A hydraulic cylinder that balances a robot's arm pulls on its rod. The front closure must guide the rod, hold the oil in and keep sawdust out.

Distances are from the front face of the cylinder's steel head block, which is 104 mm wide.

- Head bore: 65 mm, 36 mm deep; the 60 mm cylinder bore continues behind it.
- Oil enters the head bore through 8 mm holes, 28 mm behind the face, and must reach the cylinder freely.
- Rod: 32 mm, ground and chromed, with a stroke of 270 mm.
- The piston comes to 65 mm behind the face; the rod's end fitting to 28 mm in front of it.
- Pressure: 80 to 132 bar in use, 250 bar at most.
- The closure must come off for new seals.
- 1,500 a year.

At 250 bar the oil pushes on the ring between 65 and 32 mm with 63 kN. Six M8 screws on an 82 mm circle take 10.5 kN each. They go through a 100 mm flange, 14 mm thick, and with their heads stay 6 mm short of the rod's fitting.

The body reaches 50 mm into the head. Only its first 18 mm fill the bore, with an O-ring groove. Beyond that it narrows to 50 mm, which leaves 7.5 mm all round for oil from the side holes, and 5 mm inside the cylinder.

That length spreads two guide-ring grooves 40 mm apart, so the rod is held straight. Two seal grooves lie between them, and a 42 mm recess at the front takes the wiper. The rod itself has 0.3 mm of play in the iron and touches only rings, seals and wiper.

Continuously cast ductile iron bar is dense enough for oil and turns cleanly.

The part in build123d (millimetres):

```python
"""Gland."""

import math
from collections import namedtuple
from build123d import *

PITCH = {3: 0.5, 4: 0.7, 5: 0.8, 6: 1, 8: 1.25, 10: 1.5, 12: 1.75, 14: 1.5, 16: 2, 18: 1.5, 20: 1.5, 24: 3, 30: 1, 32: 1.5}  # M14, M18, M20, M30, M32: fine
CLEARANCE = {3: 3.4, 4: 4.5, 5: 5.5, 6: 6.6, 8: 9, 10: 11, 12: 13.5, 16: 17.5, 24: 26}  # ISO 273
KEYS = {14: (5, 5, 3), 17: (5, 5, 3), 24: (8, 7, 4), 30: (6, 4, 2.5), 32: (10, 8, 5), 40: (8, 5, 3), 60: (8, 5, 3)}  # DIN 6885, the low form on tubes: width, height, depth in the shaft
CHAMFER = 0.5
LEAD_ANGLE, MILLED_LEAD_ANGLE = 20, 30  # of the lead-ins that seals pass over, DIN 3760 and ISO 5597
PLAY = 0.04  # off the shaft of a slip or running fit
BACKLASH = 0.15
SPLINE_MODULE = 1
SPLINE_L = 14
ROD_D = 32
MANIFOLD_T = 50
GLAND_T = 14
GLAND_BOLT_R = 41
GLAND_D = 65
CUP_T, CUP_W, GUIDE_T, GUIDE_W, WIPER_D, WIPER_W = 4, 6.3, 1.5, 6.3, 42, 7  # seal grooves ISO 5597, guide rings ISO 10766, wiper seat ISO 6195 B
ROD_SEALS = (-34, -20)
ROD_GUIDES = (-46, -6)
X, Y, Z = Vector(1, 0, 0), Vector(0, 1, 0), Vector(0, 0, 1)


def facing(point, way, across=None):
    """The plane of a face at point that looks toward way."""
    return Plane(point, across or (Y if abs(way.X) > 0.99 else X), way)


def polar(r, angle):
    return r * math.cos(math.radians(angle)), r * math.sin(math.radians(angle))


def ring(r, count, first=0):
    return [polar(r, first + 360 * k / count) for k in range(count)]


def corners(w, h, x=0):
    return [(x + a * w / 2, b * h / 2) for a, b in ((1, 1), (-1, 1), (-1, -1), (1, -1))]


def polygon(points):
    return Face(Wire.make_polygon(points))


def profile(points):
    """A half section (radius, height) to revolve about Z."""
    return Plane.XZ * polygon(points)


def outline(circles, grow=0):
    """The tangent outline round circles (x, y, r), anticlockwise; a negative r is a hollow."""
    circles = [(Vector(x, y), r + grow) for x, y, r in circles]
    pairs = list(zip(circles, circles[1:] + circles[:1]))
    normals = [math.degrees(math.atan2((b - a).Y, (b - a).X) - math.acos((r - s) / (b - a).length)) for (a, r), (b, s) in pairs]
    edges = []
    for k, ((a, r), (b, s)) in enumerate(pairs):
        sweep = (normals[k] - normals[k - 1]) % 360 - 360 * (r < 0)
        edges.append(Edge.make_three_point_arc(*(a + Vector(polar(r, normals[k - 1] + sweep * f)) for f in (0, 0.5, 1))))
        edges.append(Edge.make_line(a + Vector(polar(r, normals[k])), b + Vector(polar(s, normals[k]))))
    return Face(Wire(edges))


def annulus(inside, outside, z0, z1):
    return profile([(inside / 2, z0), (outside / 2, z0), (outside / 2, z1), (inside / 2, z1)])


Round = namedtuple("Round", "start outside inside grooves recesses leads", defaults=((), (), (), ()))


def contour(start, steps, sign=1, leads=()):
    """The (radius, z) corners of a row of steps, every sharp edge chamfered; sign is -1 in a bore."""
    points, z0 = [], start
    for k, (d, z1) in enumerate(steps):
        r = d / 2
        drop = [sign * (d - steps[j][0]) / 2 if 0 <= j < len(steps) else CHAMFER for j in (k - 1, k + 1)]
        rises = [next((rise for size, at, rise in leads if at == z and abs(size - d) <= CHAMFER), 0) for z in (z0, z1)]
        (a, run_a), (b, run_b) = ((rise, round(rise / math.tan(math.radians(LEAD_ANGLE)), 1)) if rise else [min(max(v, 0), CHAMFER)] * 2 for v, rise in zip(drop, rises))
        points += [(r - sign * a, z0), (r, z0 + run_a)] if a else [(r, z0)]
        points += [(r, z1 - run_b), (r - sign * b, z1)] if b else [(r, z1)]
        z0 = z1
    return [p for p, q in zip(points, [(-1, 0), *points]) if math.dist(p, q) > 1e-6]


def turn(piece):
    end = piece.outside[-1][1]
    bore = contour(piece.start, piece.inside, -1, piece.leads) if piece.inside else [(0, piece.start), (0, end)]
    revolve(profile(contour(piece.start, piece.outside, 1, piece.leads) + bore[::-1]), Axis.Z)
    for root, z0, z1 in piece.grooves:
        revolve(annulus(root, root + 20, z0, z1), Axis.Z, mode=Mode.SUBTRACT)
    for root, z0, z1 in piece.recesses:
        revolve(annulus(0, root, z0, z1), Axis.Z, mode=Mode.SUBTRACT)


Cut = namedtuple("Cut", "kind name plane spots d depth core lead", defaults=(0, 0))


def mouth(cut):
    """Width and depth of a bore's chamfer."""
    return (cut.lead, cut.lead / math.tan(math.radians(MILLED_LEAD_ANGLE))) if cut.lead else (CHAMFER, CHAMFER)


def drilled(name, plane, spots, d, depth):
    return Cut("drill", name, plane, spots, d, depth)


def pilot_hole(cut):
    """Diameter and full depth of the hole that is drilled first."""
    if cut.kind == "tap":
        return cut.d - PITCH[cut.d], cut.depth + 2 * PITCH[cut.d]
    return (cut.d - 0.3, cut.depth + 1) if cut.kind == "ream" else (cut.d, cut.depth)


def drill_point(d):
    return d / 2 * math.tan(math.radians(20)) if d <= 25 else 0


def cutter(cut):
    if cut.kind == "skim":
        return Solid.extrude(polygon(corners(*cut.d)), Z * (cut.depth + 1))
    r = cut.d / 2
    if cut.kind in ("face", "sink"):
        points = [(0, cut.depth + 1), (r, cut.depth + 1), (r, 0), (0, 0)]
    elif cut.kind in ("bore", "lead"):
        points = [(0, 0), (r + mouth(cut)[0], 0), (r, -mouth(cut)[1]), (r, -cut.depth), (0, -cut.depth)]
    else:
        d, depth = pilot_hole(cut)
        points = [(0, 0), (r, 0), (r, -cut.depth), *([(d / 2, -cut.depth), (d / 2, -depth)] if d < cut.d else []), (0, -depth - drill_point(d) * (depth > d))]
    return Solid.revolve(profile(points), 360, Axis.Z)


def machine(cuts):
    for cut in cuts:
        tool = cutter(cut)
        add([cut.plane.location * Pos(*spot) * tool for spot in cut.spots], mode=Mode.SUBTRACT, clean=False)


def keyseat(d, z, length, under=0):
    """The closed seat of a key on the +X side of a shaft along Z."""
    width, depth = KEYS[d][0] - under, KEYS[d][2]
    shape = outline([((width - length) / 2, 0, width / 2), ((length - width) / 2, 0, width / 2)])
    extrude(facing((d / 2 - depth, 0, z), X, Z) * shape, depth + 1, X, mode=Mode.SUBTRACT)


def half_tooth(module, teeth, r, backlash=BACKLASH):
    """Half the angle of a 20 degree involute tooth at radius r."""
    involute = lambda a: math.tan(a) - a
    pitch_r, pressure = module * teeth / 2, math.radians(20)
    flank = math.acos(min(pitch_r * math.cos(pressure) / r, 1))
    return math.degrees((math.pi * module / 2 - backlash) / (2 * pitch_r) + involute(pressure) - involute(flank))


def spur(module, teeth, addendum=1, backlash=BACKLASH):
    root, tip = module * (teeth / 2 + addendum - 2.25), module * (teeth / 2 + addendum)
    flank = [(r, half_tooth(module, teeth, r, backlash)) for r in (root + (tip - root) * k / 6 for k in range(7))]
    edges = []
    for at in (360 * k / teeth for k in range(teeth)):
        up, down = [polar(r, at - a) for r, a in flank], [polar(r, at + a) for r, a in flank[::-1]]
        edges += [Edge.make_spline([Vector(p) for p in up]), Edge.make_three_point_arc(up[-1], polar(tip, at), down[0]), Edge.make_spline([Vector(p) for p in down]),
                  Edge.make_three_point_arc(down[-1], polar(root, at + 180 / teeth), polar(root, at + 360 / teeth - flank[0][1]))]
    return Face(Wire(edges))


def spline_teeth(d):
    return round(d / SPLINE_MODULE) - 2


def spline(d, end, way):
    gaps = Face(Wire.make_circle(d / 2 + 1), [spur(SPLINE_MODULE, spline_teeth(d)).outer_wire()])
    extrude(Pos(0, 0, end) * gaps, SPLINE_L, Z * -way, mode=Mode.SUBTRACT)


GLAND = Round(-MANIFOLD_T, [(50, -18), (GLAND_D - PLAY, 0), (100, GLAND_T)], [(ROD_D + 0.3, GLAND_T - WIPER_W), (WIPER_D, GLAND_T)], [(GLAND_D - 5, -11, -7)],
              [*((ROD_D + 2 * CUP_T, z, z + CUP_W) for z in ROD_SEALS), *((ROD_D + 2 * GUIDE_T, z, z + GUIDE_W) for z in ROD_GUIDES)])
GLAND_CUTS = [drilled("gland screws", Plane.XY.offset(GLAND_T), ring(GLAND_BOLT_R, 6), CLEARANCE[8], GLAND_T + 1)]
piece = GLAND
cuts = GLAND_CUTS
keys = ()
splines = ()

with BuildPart() as part:
    turn(piece)
    machine(cuts)
    for key in keys:
        keyseat(*key)
    for end in splines:
        spline(*end)

result = part.part
```
